- Forms the open passage through an air gripper, at least 5 mm wide, for blow-off air or vacuum with dust in it. None of that may reach the cylinder or the slides.
- Goes in from above, after piston and stem are in place.
- Datum: underside of the top plate, on the axis, z up.
- Foot: stands at z −49 on a shoulder with a 6 mm hole, in an 8.1 mm bore with an O-ring 8 × 1.5.
- Piston: its 8 mm rod seal slides on the tube; piston and stem have 8.3 mm bores. Air outside at up to 7 bar.
- Top plate: 2.5 mm thick, bore 9.55 mm, with a recess 12 mm wide and 1.2 mm deep underneath to hold the tube down.
- Rubber cover: a lip 1.5 mm thick, 7.8 mm inside, rests on the plate and must seal to the tube.
- 1,500 a year.

A joint anywhere along the passage would be a path for dust, so one tube runs the full 54.5 mm from the foot to above the cover's lip. Stainless 304 stands damp air without a coating that could wear off. Seamless tube saves boring a long hole.

The passage is 6 mm, the same as the hole below it, so there is no ledge at the foot. The shank is ground to 7.98 mm where the seals bear. That leaves a wall of 0.99 mm, and 7 bar outside loads it with only 0.7 × 4 / 0.99 = 2.8 MPa.

Nothing below the plate is wider than the shank, so the tube can be pushed down through stem and piston. A 1 mm bevel at the foot spares the seals.

An 11.4 mm shoulder, 1 mm high, lies in the plate's recess with 0.2 mm to spare, so the plate never clamps the tube. Above it, a 9.5 mm spout has a groove 8.3 mm across and 1.5 mm wide for the lip.

The model, in FreeCAD:

```python
"""Centre tube."""

import FreeCAD as App
import Part
from FreeCAD import Vector

EDGE = 0.3  # general chamfer
SEAM_EDGE = 0.2
LEAD_IN, LEAD_RISE = 1, 0.4  # length and rise of the bevels that seals pass over
CYLINDER_H = 19
TUBE_SEAT_Z = 2.5
GUIDE_H = 35
PAD_EDGE = 0.5
FLANGE_T = 2.5
TUBE_D, TUBE_PLAY, PASSAGE_D = 8, 0.02, 6
SHOULDER_D, SHOULDER_H = 11.4, 1
SPOUT_D = 9.5  # also the hole in the cover
SPOUT_H = 3
SPOUT_GROOVE_D, SPOUT_GROOVE_W = 8.3, 1.5
FLANGE_Z = CYLINDER_H + GUIDE_H - FLANGE_T
TUBE_L = FLANGE_Z - TUBE_SEAT_Z


def turned(*outline):
    """A solid of revolution from (radius, z) corners."""
    points = [Vector(r, 0, z) for r, z in outline]
    face = Part.Face(Part.makePolygon(points + points[:1]))
    return Part.makeSolid(face.revolve(Vector(0, 0, 0), Vector(0, 0, 1), 360))


def ring(inner_d, outer_d, z, width):
    return turned((inner_d / 2, z), (outer_d / 2, z), (outer_d / 2, z + width), (inner_d / 2, z + width))


tube, shoulder, spout, way = (TUBE_D - TUBE_PLAY) / 2, SHOULDER_D / 2, SPOUT_D / 2, PASSAGE_D / 2
top = FLANGE_T + SPOUT_H
piece = turned((way, SEAM_EDGE - TUBE_L), (way + SEAM_EDGE, -TUBE_L), (tube - LEAD_RISE, -TUBE_L), (tube, LEAD_IN - TUBE_L),
               (tube, 0), (shoulder, 0), (shoulder, SHOULDER_H), (spout, SHOULDER_H), (spout, top - PAD_EDGE), (spout - PAD_EDGE, top),
               (way + EDGE, top), (way, top - EDGE))
piece = piece.cut(ring(SPOUT_GROOVE_D, SPOUT_D + 1, FLANGE_T, SPOUT_GROOVE_W))

result = piece
Part.show(result)
```
